Under the exhaust of a drone's turbine lie a plastic fuel tank and several cables, and something must keep the radiant heat off them. Datum: the top of the engine's rear foot, midway between its two M8 screws, which stand at ±50 mm across. The foot is flat, 140 mm wide, and reaches 20 mm behind the screws. The exhaust duct runs straight back above it: it is 116 mm across, its lowest line is 118 mm up, it ends 180 mm behind the screws, and it reaches 600 °C. Ahead of the screws there are 35 mm before the engine's support plate rises; the hot casing overhead leaves 40 mm of height. The tank's top is 77 mm below the datum, 300 mm wide, and ends 130 mm behind the screws. It vibrates with the engine and must weigh little. We build 20 a year.

A single sheet between hot and cold cuts the radiation at least by half, and open air below carries off the rest. I use 0.6 mm stainless 304, which stands the heat and stays light.

The flat part is 140 mm wide, like the foot it lies on. Alone it would be too narrow: seen from the duct's lowest line, its shadow at the tank's level reaches only 116 mm to each side, and the tank needs 150. So both sides turn up at 45 degrees by 40 mm, and the two folds stiffen the thin sheet against shaking. The near flank of the duct sets that height. Wings of 22 mm would throw the lowest line's shadow out to 187 mm, but measured from the flank, full shade would end at 113 mm, and the outer 37 mm of the tank on each side would lie in the duct's heat. With 40 mm, full shade reaches 151 mm, just past the tank's edges. There is room for that: out at their tips the round casing is some 100 mm up.

Lengthwise it runs from 20 mm ahead of the screws to 190 mm behind, 10 mm past the duct's end. Two 9 mm holes put it under the heads of the foot's own screws. Outline and holes are laser-cut, the wings bent on the brake. The wings' corners are rounded to 12 mm and the cut edges brushed, since hands reach in here.

The part in build123d (millimetres):

```python
"""Heat shield."""

from functools import cache
from build123d import *

CROSS_Y = 140
REAR_FEET = 50
CLEAR = {3: 3.4, 4: 4.5, 5: 5.5, 6: 6.6, 8: 9}  # ISO 273 medium
EDGE_BREAK = 0.2  # brushed onto the cut edges of sheet that is too large for the tumbler
CRADLE_FOOT = 20
SHIELD_T, SHIELD_W, SHIELD_WING, SHIELD_END = 0.6, 140, 40, 330  # the wings hide the duct's flanks from the tank's edges
UP = (Align.CENTER, Align.CENTER, Align.MIN)
DOWN = (Align.CENTER, Align.CENTER, Align.MAX)


def outline(points, plane=Plane.XZ):
    """A closed sketch through (u, v); a third number rounds that corner or, if negative, chamfers it."""
    with BuildSketch(plane) as sketch:
        Polygon(*[p[:2] for p in points], align=None)
        for u, v, *edge in points:
            if edge and edge[0]:
                corner = sketch.vertices().sort_by_distance((u, v, 0))[0]
                fillet(corner, edge[0]) if edge[0] > 0 else chamfer(corner, -edge[0])
    return sketch.sketch


def sheet_section(points, t):
    """The corners of a sheet that lies left of the line through (u, v, inner bend radius)."""
    ways = [(Vector(*b[:2]) - Vector(*a[:2])).normalized() for a, b in zip(points, points[1:])]
    near, far = [], []
    for p, a, b in zip(points, [ways[0], *ways], [*ways, ways[-1]]):
        shift = Vector(-a.Y - b.Y, a.X + b.X) * (t / (1 + a.dot(b)))
        radii = (0, 0) if len(p) == 2 else (p[2] + t, p[2]) if a.cross(b).Z > 0 else (p[2], p[2] + t)
        near.append((p[0], p[1], radii[0]))
        far.append((p[0] + shift.X, p[1] + shift.Y, radii[1]))
    return near + far[::-1]


def holes(points, z, d, depth, way=1):
    """Holes from the face at z, which looks up (way 1) or down (way -1)."""
    with Locations(*[(x, y, z) for x, y in points]):
        Cylinder(d / 2, depth, align=DOWN if way > 0 else UP, mode=Mode.SUBTRACT)


def break_edges(sheet, t, size):
    """Chamfers both edges of every cut face of a sheet; at size 0 it stays as the laser leaves it."""
    across = lambda edge: abs(edge.length - t) < 1e-4
    if size:
        chamfer({edge for face in sheet.faces() if any(map(across, face.edges())) for edge in face.edges() if not across(edge)}, size)


SHIELD_LINE = [(-SHIELD_W / 2 - SHIELD_WING, SHIELD_WING), (-SHIELD_W / 2, 0, 1), (SHIELD_W / 2, 0, 1), (SHIELD_W / 2 + SHIELD_WING, SHIELD_WING)]


@cache
def make_heat_shield(edge=EDGE_BREAK):
    with BuildPart() as shield:
        extrude(outline(sheet_section(SHIELD_LINE, SHIELD_T), Plane.XZ.offset(CRADLE_FOOT)), SHIELD_END - CROSS_Y + CRADLE_FOOT, dir=(0, 1, 0))
        fillet([e for e in shield.edges() if e.length < 2 * SHIELD_T and e.center().Z > SHIELD_WING], 12)
        break_edges(shield, SHIELD_T, edge)
        holes([(s * REAR_FEET, 0) for s in (-1, 1)], SHIELD_T, CLEAR[8], SHIELD_T)
    return shield.part


result = make_heat_shield()
```
